Design the steering knuckle for the right front wheel of a 300 kg patrol robot, 60 a year. The datum is the kingpin's vertical axis at axle height. The kingpin is 16 mm and turns in a boss 70 mm high, or 72 mm over its bush flanges, which reaches 19 mm outboard. The knuckle holds the kingpin above and below the boss. Outboard it carries the wheel's steel spindle on the axle line, with a 20 mm shank and a 40 mm collar. The track rod's M12 stud stands upright 95.6 mm behind the axis and 29.2 mm inboard, on a face 36.25 mm below axle height. The wheel turns up to 31°. A kerb knock puts 326 N m into the spindle's root, and the track rod can push with 2.7 kN, 25 mm above that face. Mud and salt water are normal.

Kingpin above, kingpin below and a spindle between them make a U, and a U can be folded from one plate. So the knuckle is 7.94 mm S355, laser-cut and bent at a 12 mm inner radius. The lower ear simply runs on as the steering arm, which saves a bolted joint.

The ears stand 72.5 mm apart, 0.5 mm more than the boss with its bushes. The web stands 9 mm clear of the boss.

The spindle's moment pulls the ears with 326 / 0.0804 = 4.1 kN. At the collar's edge, 20 mm further in, the 50 mm wide web sees 4,055 × 20.2 / 525 = 156 MPa. The arm's root is 30 mm wide and 73 mm from the track rod's line: 2,730 × 73 / 1,190 = 167 MPa. The rod's height twists it too, with 2,730 × 29 / 530 = 149 MPa of shear. Even combined, √(167² + 3 × 149²) = 307 MPa, S355 holds.

That is for a smooth edge, but the arm's outboard edge meets the ear in an inner corner, 25 mm behind the axis, just where the arm bends hardest. Left sharp, it would at least double the 167 MPa, to √(334² + 3 × 149²) = 422 MPa together, and could start a crack. So the corner has a 12 mm radius. That adds a quarter at most, even with the radius's own metal left out of the 30 mm: √(209² + 3 × 149²) = 332 MPa, which S355 still holds. The bend only starts 16 mm outboard of the axis, 4 mm past the radius's end.

The spindle's shank is welded into a 20 mm hole, and its collar to the web with a 4 mm fillet all round, which sees 326,000 / 3,520 = 93 MPa in its throat. The web's sum rests on that fillet: held by the shank alone, the web would bend across the hole, where 30 mm of its width is left, with 4,055 × 40.2 / 315 = 517 MPa. The kingpin holes are reamed in line afterwards. Against mud and salt water the knuckle is painted, with those holes and the spindle's bearing seats, seal face and thread masked.

CAD program (build123d, mm):

```python
"""Right knuckle."""

import math
from build123d import *

SUB = Mode.SUBTRACT
T8 = 7.94


def polar(radius, degrees):
    return radius * math.cos(math.radians(degrees)), radius * math.sin(math.radians(degrees))


def bent(points, thickness, radius, plane):
    """The section of a bent sheet, from the corners of its middle line; radius is the inner one."""
    with BuildSketch(plane) as sketch:
        with BuildLine():
            FilletPolyline(*points, radius=radius + thickness / 2)
        trace(line_width=thickness)
    return sketch.sketch


BUSH_GAP = 1.25
KINGPIN = 16
BOSS_HALF = 35
EAR_IN, WEB_IN, EAR_R = BOSS_HALF + BUSH_GAP, 28, 25  # the knuckle, from the kingpin at the axle's height
STEER_ARM, ACKERMANN, ARM_END_R, ARM_ROOT_R = 100, 17, 17, 12
STEER_BALL = polar(STEER_ARM, 90 + ACKERMANN)


def make_left_knuckle():
    """A clevis about the kingpin; its lower ear runs on as the steering arm."""
    ear, web, (x, y) = EAR_IN + T8 / 2, WEB_IN + T8 / 2, STEER_BALL
    with BuildPart() as knuckle:
        extrude(bent([(0, ear), (web, ear), (web, -ear), (0, -ear)], T8, 12, Plane.XZ), EAR_R, both=True)
        with BuildSketch(Plane.XY.offset(EAR_IN)):
            Circle(EAR_R)
            Rectangle(2 * EAR_R, 2 * EAR_R, align=(Align.MIN, Align.CENTER), mode=SUB)
        extrude(amount=T8)
        with BuildSketch(Plane.XY.offset(-EAR_IN - T8)):
            with BuildLine():
                side = Vector(*polar(ARM_END_R, ACKERMANN))
                Polyline(Vector(x, y) + side, (0, EAR_R + 18), (0, -EAR_R))
                ThreePointArc((0, -EAR_R), polar(EAR_R, 225), (-EAR_R, 0))
                Line((-EAR_R, 0), Vector(x, y) - side)
                ThreePointArc(Vector(x, y) - side, polar(STEER_ARM + ARM_END_R, 90 + ACKERMANN), Vector(x, y) + side)
            make_face()
            with Locations(STEER_BALL):
                Circle(6.1, mode=SUB)
        extrude(amount=T8)
        # The inner corner between arm and ear, where the arm bends hardest
        fillet(min(knuckle.edges(), key=lambda edge: (edge.center() - Vector(0, EAR_R, -ear)).length), ARM_ROOT_R)
        Hole(KINGPIN / 2)
        with Locations(Plane.YZ.offset(web)):
            Hole(10, T8)
    return knuckle.part


with BuildPart() as knuckle:
    add(mirror(make_left_knuckle(), Plane.YZ, mode=Mode.PRIVATE))

result = knuckle.part
```
